A robot's drive wheel turns on a fixed 16 mm axle, which lies in a saddle 44 mm long (along the axle) and 46 mm wide; this part holds it down there. Measured from the axle's centre, the saddle's top is 0.5 mm lower and has four M6 threads, at ±13 mm along the axle and ±15 mm across it, and 35 mm above the axle is free. In a hard knock the wheel pushes up with 700 N, 33 mm outboard of the saddle's end, and a sideways shove tilts the axle the same way with 29 N m more; its motor twists the axle with up to 15 N m, which a flat under the axle, 9.3 mm wide, takes on the saddle's level floor as long as the axle is held down, and fitters must be able to release the wheel from above; 4,000 a year.

The knock tries to lever the axle out of the saddle. About the inboard end that is 700 × 77 mm = 54 N m, or 83 N m with the shove, and the outboard pair of screws, 35 mm from that end, holds it with some 1,190 N each. The motor's twist comes on top: it tips the axle on one edge of its flat, 4.7 mm from the middle, and so lifts it with 15 N m / 4.7 mm = 3,200 N, or 800 N for each of the four screws. That makes some 2,000 N on each outboard screw, which is easy for M6.

A plain block does the job: 44 x 46 mm like the saddle, 19 mm high, with half a 16 mm bore along its underside and four 6.6 mm holes. Its underside stays 0.5 mm above the axle's centre, so 1 mm of gap remains to the saddle, and the screws pinch the axle instead of closing metal on metal.

Over the bore 11.5 mm of metal is left. I mill it from 6061-T6 flat bar. Half bore and holes are cut from the same side, so they lie true to each other, and then the block is turned over and faced to height.

The model, in FreeCAD:

```python
"""Axle clamp. Its origin lies on the axle."""

import FreeCAD as App
import Part
from FreeCAD import Vector

WHEEL_D = 165
AXLE_D = 16
AXLE_Z = WHEEL_D / 2
ROCKER_W = 44
SADDLE_L = 46
SADDLE_TOP = 82
CLAMP_H = 19
CLAMP_GAP = 1
CLAMP_HOLES = (26, 30)
CLEAR = {3: 3.4, 4: 4.5, 5: 5.5, 6: 6.6}  # ISO 273 clearance holes
SIDES = (1, -1)


def corners(x, y):
    return [(sx * x, sy * y) for sy in (-1, 1) for sx in SIDES]


def grid(size, at=(0, 0)):
    return [(at[0] + x, at[1] + y) for x, y in corners(size[0] / 2, size[1] / 2)]


low = SADDLE_TOP + CLAMP_GAP - AXLE_Z
clamp = Part.makeBox(ROCKER_W, SADDLE_L, CLAMP_H, Vector(-ROCKER_W / 2, -SADDLE_L / 2, low))
axle = Part.makeCylinder(AXLE_D / 2, ROCKER_W, Vector(0, 0, -ROCKER_W / 2))
axle.rotate(Vector(0, 0, 0), Vector(0, 1, 0), 90)
clamp = clamp.cut(axle)
for x, y in grid(CLAMP_HOLES):
    clamp = clamp.cut(Part.makeCylinder(CLEAR[6] / 2, CLAMP_H + 2, Vector(x, y, low - 1)))

result = clamp
Part.show(result)
```
